- The feeler of a trap: an animal passing through the opening pushes it and so turns the trigger.
- Datum: the centre of the bar on which the trigger turns. The opening's lower edge is 107 mm below it.
- It is gripped between two flat leaves 1.6 mm apart. Between them stands a block of 10 × 7.5 mm with 1.5 mm corner radii, centred 14 mm below the datum. The block's sides flare at 45° toward each leaf.
- It must not turn or slip out of that grip.
- Push at the end: about 1.2 N on a dry trap, from front or back.
- Trappers reshape it by hand for each site.
- It hangs in water and weed.
- 30,000 a year.

Reshaping by hand calls for soft wire, and the gap between the leaves sets its diameter at 1.6 mm. Mild steel S235 serves, tumbled and zinc plated after forming.

One hairpin gives two legs from a single piece. Its bend lies over the top of the block and down both sides, then necks in by 40° under the lower corners. It therefore can't drop or turn once the leaves are closed. The corner bends are 2.65 mm in radius, to clear the flared sides.

Below the neck, each leg runs straight for 71 mm and splays by 6.5°, so the tips stand about 26 mm apart and cover more of the opening than one wire would. They end 90 mm below the bar, 17 mm short of the lower edge.

With 1.2 N on one tip, the stress at the neck is 1.2 × 71 / 0.40 = 213 MPa, just under yield. A stiff, rusty trigger would bend the leg.

CAD program (FreeCAD, mm):

```python
"""Whisker."""

from math import cos, radians, sin, sqrt

import FreeCAD as App
import Part
from FreeCAD import Vector

PANEL_W, PANEL_L, PANEL_R = 10, 7.5, 1.5
RIVET_DROP = 14
WHISKER_D, WHISKER_LEG, WHISKER_SPLAY = 1.6, 71, 6.5
WHISKER_NECK = 40  # degrees round the block's lower corners

neck, splay = radians(WHISKER_NECK), radians(WHISKER_SPLAY)
radius = PANEL_R + WHISKER_D * sin(radians(45)) + 0.02


def whisker_points():
    """The right half of the hairpin, from the top corner to the tip, as (x, z)."""
    corner, top = PANEL_W / 2 - PANEL_R, PANEL_L / 2 - PANEL_R + radius - RIVET_DROP
    steps = [
        (radius, -radius),
        (0, -(PANEL_L - 2 * PANEL_R)),
        (-radius * (1 - cos(neck)), -radius * sin(neck)),
        (radius * (cos(neck) - cos(splay)), -radius * (sin(neck) + sin(splay))),
        (WHISKER_LEG * sin(splay), -WHISKER_LEG * cos(splay)),
    ]
    points = [(corner, top)]
    for dx, dz in steps:
        x, z = points[-1]
        points.append((x + dx, z + dz))
    return points


def bend(start, end, side):
    """An arc that bulges to the left of its travel (side 1) or to the right (-1)."""
    chord = end - start
    rise = radius - sqrt(radius**2 - (chord.Length / 2) ** 2)
    across = chord.cross(Vector(0, 1, 0)).normalize()
    middle = (start + end) * 0.5 + across * (side * rise)
    return Part.Arc(start, middle, end).toShape()


def whisker_path():
    """A hairpin that lies round the block between the leaves."""
    right = [Vector(x, 0, z) for x, z in whisker_points()]
    left = [Vector(-p.x, 0, p.z) for p in right]
    return Part.Wire([
        Part.LineSegment(left[5], left[4]).toShape(),
        bend(left[4], left[3], -1),
        bend(left[3], left[2], 1),
        Part.LineSegment(left[2], left[1]).toShape(),
        bend(left[1], left[0], 1),
        Part.LineSegment(left[0], right[0]).toShape(),
        bend(right[0], right[1], 1),
        Part.LineSegment(right[1], right[2]).toShape(),
        bend(right[2], right[3], 1),
        bend(right[3], right[4], -1),
        Part.LineSegment(right[4], right[5]).toShape(),
    ])


path = whisker_path()
d = WHISKER_D

tip_x, tip_z = whisker_points()[-1]
tip = Part.Circle(Vector(-tip_x, 0, tip_z), Vector(sin(splay), 0, cos(splay)), d / 2)

result = path.makePipeShell([Part.Wire([tip.toShape()])], True, False)
Part.show(result)
```
